Labs bolt or strap up to 20 kg of instruments to this platform in a test car, with M6 screws on a 50 mm grid or 25 mm webbing. It rests on four level steel tabs with M5 threads. From the platform's middle these lie 121.5 mm to each side and 75 mm back, and 75 mm to each side and 83 mm ahead. The tabs are welded to the frame and scatter by a few tenths. Frame tubes limit it to 137 mm on each side and 99 mm ahead. Rough ground triples the weight. Ten are made a year.

The M6 threads decide the thickness, as the users' screws go straight into the plate. At 6.35 mm they get about one diameter of thread. In 6061-T6 that will do for 20 kg spread over several screws, and the plate weighs under 0.9 kg.

Bending is no issue. Three times the weight is 590 N, and over the 243 mm between the rear tabs, the longest span, it gives 36 N m, about 32 MPa with a row of holes taken off.

The outline of 268 x 190 mm clears the side tubes by more than 3 mm. It holds five by four threads, so a box can sit off centre. Four slots of 32 x 6 mm near the side edges pass the webbing. Edges left sharp by the laser could cut it as the load shakes on rough ground, so the slots have a 1 mm radius on both faces, worked in after cutting. All of it is cut by laser, then the grid is tapped in a jig. The mounting holes are 5.8 mm for M5, to take up the scatter of the tabs. Anodising finishes it.

The part in CadQuery (millimetres):

```python
"""Payload plate.

x points to the right, y ahead and z up. The plate's middle lies at x = 0, y = 790, and its underside at z = 0.
"""

import cadquery as cq

RAIL = (25, 2)
POST = (22, 1.5)
PANEL_T = 6.35
CLEAR = {3: 3.4, 4: 4.5, 5: 5.5, 6: 6.6, 8: 9, 10: 11}
FRAME_X = 150
WAIST_CROSS_Y = (270, 640, 900)
TAB_HOLE = 16
PAYLOAD_PLATE, PAYLOAD_Y, PAYLOAD_GRID = (268, 190), 790, (50, 5, 4)  # M6 holes: pitch, columns, rows
PAYLOAD_TAB_X, PAYLOAD_TAB_Y, STRAP_SLOT, STRAP_SLOTS = 75, 715, (32, 6), (236, 70)
STRAP_EDGE = 1  # radius on the slots' edges, which spares the webbing

PAYLOAD_TABS = (
    (FRAME_X - RAIL[0] / 2 - TAB_HOLE, PAYLOAD_TAB_Y),
    (PAYLOAD_TAB_X, WAIST_CROSS_Y[-1] - POST[0] / 2 - TAB_HOLE),
)
PAYLOAD_SCREWS = [(side * x, y) for x, y in PAYLOAD_TABS for side in (-1, 1)]

pitch, columns, rows = PAYLOAD_GRID
middle = (0, PAYLOAD_Y, 0)

slots = (
    cq.Workplane("XY", origin=middle)
    .rarray(*STRAP_SLOTS, 2, 2)
    .slot2D(*STRAP_SLOT, angle=90)  # for 25 mm webbing
    .extrude(PANEL_T)
)
grid = cq.Workplane("XY", origin=middle).rarray(pitch, pitch, columns, rows).circle(3).extrude(PANEL_T)
screws = cq.Workplane("XY").pushPoints(PAYLOAD_SCREWS).circle((CLEAR[5] + 0.3) / 2).extrude(PANEL_T)

plate = (
    cq.Workplane("XY", origin=middle)
    .rect(*PAYLOAD_PLATE)
    .extrude(PANEL_T)
    .edges("|Z")
    .fillet(8)
    .cut(slots)
)
# the slots' mouths, above and below
plate = (
    plate.faces("|Z")
    .edges()
    .filter(lambda e: abs(abs(e.Center().x) - STRAP_SLOTS[0] / 2) < STRAP_SLOT[1])
    .fillet(STRAP_EDGE)
)

result = plate.cut(grid).cut(screws)
```
